Where each arm of a teleoperation master leaves the shoulder bar, a turning metal stub comes out of a fixed plastic housing. This part covers the join. Distances run outwards along the shoulder axis from the part's inner end.

- The bar's housing is 59 high and 48 deep with 9 mm corners, and ends at 8. The part slips over it and holds its two halves in line.
- The stub begins at 34 with a diameter of 38, and widens to 40 at 39. It turns ±167° and mustn't rub.
- A fixed 8 mm metal pad with an M3 thread faces the rear at 15. Its face is 24.1 from the axis.
- Only knocks load it. It has to come off outwards before the arm is fitted.
- One design serves both ends of the bar: 400 a year.

A cup does the whole job: its mouth goes over the housing and its floor closes in round the stub. At 400 a year, one simple mould pays. The material is PC-ABS with 1.5 mm walls.

The inside clears the housing by 0.25 mm at the mouth. The cup is 37 mm long, so it overlaps the stub's first 3 mm and hides the gap. Its round opening is 41.5 mm. The stub is 39.2 mm across at the outer face, which leaves 1.15 mm all round. The last 17 mm draw in at 5° and end in a 6 mm round, which softens the step from the rectangular bar to the round stub.

The single M3 hole faces sideways to the mould's pull. I drill it afterwards, which saves a slide. The shape is symmetrical top to bottom, so the same piece turns round to fit the other end with its hole still at the rear.

The part in FreeCAD (millimetres):

```python
"""Collar: z runs outwards from its inner end, x is upright and y points to the rear."""

import FreeCAD as App
import Part
from FreeCAD import Vector
import math

ARM_X = 263  # each arm's centre line from the bar's middle
GAP = 0.5  # between links that move past each other
WALL = 1.5  # the shells' usual wall
DRAFT = 1
CLEAR = {2: 2.2, 2.5: 2.8, 3: 3.4, 5: 5.5}
BAR_HIGH = 59
BAR_DEEP = 48
BAR_EDGE_R = 9
COLLAR_IN, COLLAR_LONG, COLLAR_PLAY, COLLAR_EDGE_R = 162, 37, 0.25, 6
COLLAR_NOSE, COLLAR_TAPER = 17, 5  # its outer end draws in: length, degrees
PAD_AT = 19
STUB_D = 40
STUB_IN = 67
FAR = 250
COLLAR_INSIDE = BAR_DEEP / 2 + COLLAR_PLAY


def rounded_wire(length, width, r, z):
    """A rounded rectangle centred on the z axis, at height z."""
    x, y = length / 2 - r, width / 2 - r
    arcs = []
    for i, (cx, cy) in enumerate([(x, y), (-x, y), (-x, -y), (x, -y)]):
        arcs.append(Part.makeCircle(r, Vector(cx, cy, z), Vector(0, 0, 1), 90 * i, 90 * (i + 1)))
    edges = []
    for i, arc in enumerate(arcs):
        following = arcs[(i + 1) % 4]
        edges.append(arc)
        edges.append(Part.makeLine(arc.valueAt(arc.LastParameter), following.valueAt(following.FirstParameter)))
    return Part.Wire(edges)


def collar_body(inset):
    length = BAR_HIGH + 2 * (COLLAR_PLAY + WALL - inset)
    width = 2 * (COLLAR_INSIDE + WALL - inset)
    r = BAR_EDGE_R + COLLAR_PLAY + WALL - inset
    nose_z = COLLAR_LONG - COLLAR_NOSE
    top_z = COLLAR_LONG - inset
    nose_in = nose_z * math.tan(math.radians(DRAFT / 2))
    top_in = nose_in + (top_z - nose_z) * math.tan(math.radians(COLLAR_TAPER))
    sections = [
        rounded_wire(length - 2 * d, width - 2 * d, r - d, z)
        for d, z in [(0, 0), (nose_in, nose_z), (top_in, top_z)]
    ]
    body = Part.makeLoft(sections, True, True)
    top_edges = [e for e in body.Edges if e.CenterOfMass.z > top_z - 0.01]
    return body.makeFillet(COLLAR_EDGE_R - inset, top_edges)


COLLAR_SCREW = ARM_X - STUB_IN - PAD_AT - COLLAR_IN  # from the collar's mouth


def make_collar():
    collar = collar_body(0).cut(collar_body(WALL))
    collar = collar.cut(Part.makeCylinder((STUB_D + 3 * GAP) / 2, COLLAR_LONG))
    screw_hole = Part.makeCylinder(CLEAR[3] / 2, FAR, Vector(0, 0, COLLAR_SCREW), Vector(0, 1, 0))
    return collar.cut(screw_hole)


result = make_collar()
Part.show(result)
```
